We need the turning output of a robot arm's joint drive, 100 a year. It passes up to 54 N·m from a strain wave reducer to the next link, and carries 17 N·m of bending into one bearing.

Measure from the output face, going inward:
- Link: a 33 mm recess, 1 mm deep. Six M4 screws and one 4 mm dowel on a 27 mm circle at 45° steps. The eighth place stays free for cables.
- Crossed roller bearing, 35 x 46 x 5: from 4.5 to 9.5 mm. An M35 x 0.75 ring nut in front of it clamps the inner ring.
- Fixed housing lip, 41.6 mm bore: from 9.5 to 11.3 mm.
- Reducer cup: its floor lies at 12 mm, with a 15 mm bore and a boss 28 mm across and 1.5 mm thick. Six M4 screws and two 4 mm dowels on a 22 mm circle, also at 45° steps. Only the boss may be touched.
- A 12 mm cable tube with a 10 mm bore, bonded in from behind and ending 3 mm from the face.

Two screw circles, a thread and a bearing seat share a piece only 13.5 mm long, so I choose 7075-T6 for its threads. It is turned, and both hole circles are drilled on the mill.

The bearing seats against a 38.4 mm shoulder, which passes inside the housing lip with 1.6 mm to spare. Behind it the hub steps back 1 mm outside the 28 mm boss, so the thin cup floor is touched nowhere else. A short spigot centres the cup.

The two hole circles are only 2.5 mm apart in radius. Turning one by 22.5° against the other leaves about 1.4 mm between neighbouring M4 holes, which overlap in depth. At 54 N·m each output screw's share is 54 / (6 × 0.0135) = 670 N, carried by friction and backed by the dowel.

The tube's bore ends in a shoulder at 3 mm, which sets the tube's position. The opening there is 10 mm, flush with the tube's inside, and its mouth is chamfered for the cables.

The part in CadQuery (millimetres):

```python
"""Output hub."""

import math
import cadquery as cq

PITCH = {2: 0.4, 2.5: 0.45, 3: 0.5, 4: 0.7, 5: 0.8}
POINT = 0.3  # a drill's point, in diameters
PRESS = 0.02

FACE, BORE, OUTSIDE, CIRCLE = 0, 35, 46, 13.5
OUTPUT_DOWEL_IN = 6
ROLLER_BACK = 9.5
CUP_Z, CUP_BOSS, BOSS_R, SPIGOT_R, CUP_CIRCLE, CUP_DOWEL_IN = 12, 1.5, 14, 7.5, 11, 6.5  # the hub touches the cup on its boss only
TUBE_D = 12
TUBE_WALL = 1
TUBE_Z = (3, 64.8)


def polar(r, angle):
    return r * math.cos(math.radians(angle)), r * math.sin(math.radians(angle))


def circle_of(r, count, z, first=0):
    return [(*polar(r, first + k * 360 / count), z) for k in range(count)]


def drill(spots, along, d, depth, core, run):
    """Blind holes from their mouths along +z (1) or -z (-1), with the drill's run-out and point."""
    end = depth + run
    points = [(0, 0), (d / 2, 0), (d / 2, depth), (core, depth), (core, end), (0, end + 2 * core * POINT)]
    bit = (
        cq.Workplane("XZ")
        .polyline([(r, along * z) for r, z in points])
        .close()
        .revolve(360, (0, 0), (0, 1))
        .val()
    )
    return cq.Workplane("XY").pushPoints(spots).eachpoint(lambda loc: bit.moved(loc), True)


def tapped(spots, along, m, depth):
    return drill(spots, along, m, depth, m / 2 - PITCH[m] / 2, 2 * PITCH[m])


def reamed(spots, along, d, depth):
    return drill(spots, along, d, depth, d / 2 - 0.05, 1)


def output_spots(z):
    """Six screws and a dowel; the eighth place is left to the cables."""
    spots = circle_of(CIRCLE, 8, z, 90)
    return spots[1:4] + spots[5:], spots[:1]


def cup_spots(z):
    """Six screws and two dowels."""
    spots = circle_of(CUP_CIRCLE, 8, z, 22.5)
    return spots[1:4] + spots[5:], spots[::4]


bore = TUBE_D / 2 - TUBE_WALL
nose = BORE / 2 - 1
seat = BORE / 2
shoulder = round(0.85 * BORE / 2 + 0.15 * OUTSIDE / 2 + 0.9, 1)
spigot = SPIGOT_R - 0.01
socket = TUBE_D / 2 + 0.02
top = CUP_Z + CUP_BOSS

# the section (r, z), with its chamfers
profile = [
    (bore + 0.8, FACE),
    (nose - 0.3, FACE),
    (nose, FACE + 0.3),
    (nose, FACE + 1.2),
    (seat - 0.4, FACE + 1.2),
    (seat, FACE + 1.6),
    (seat, ROLLER_BACK),
    (shoulder - 0.2, ROLLER_BACK),
    (shoulder, ROLLER_BACK + 0.2),
    (shoulder, CUP_Z - 1.2),
    (shoulder - 0.2, CUP_Z - 1),
    (BOSS_R, CUP_Z - 1),
    (BOSS_R, CUP_Z - 0.2),
    (BOSS_R - 0.2, CUP_Z),
    (spigot, CUP_Z),
    (spigot, top - 0.3),
    (spigot - 0.3, top),
    (socket + 0.3, top),
    (socket, top - 0.3),
    (socket, TUBE_Z[0]),
    (bore, TUBE_Z[0]),
    (bore, FACE + 0.8),
]

screws, pin = output_spots(FACE)
cup_screws, cup_pins = cup_spots(CUP_Z)

result = (
    cq.Workplane("XZ")
    .polyline(profile)
    .close()
    .revolve(360, (0, 0), (0, 1))
    .cut(tapped(screws, 1, 4, 8.6))
    .cut(reamed(pin, 1, 4 - PRESS, OUTPUT_DOWEL_IN))
    .cut(tapped(cup_screws, -1, 4, 7.6))
    .cut(reamed(cup_pins, -1, 4 - PRESS, CUP_DOWEL_IN))
)
```
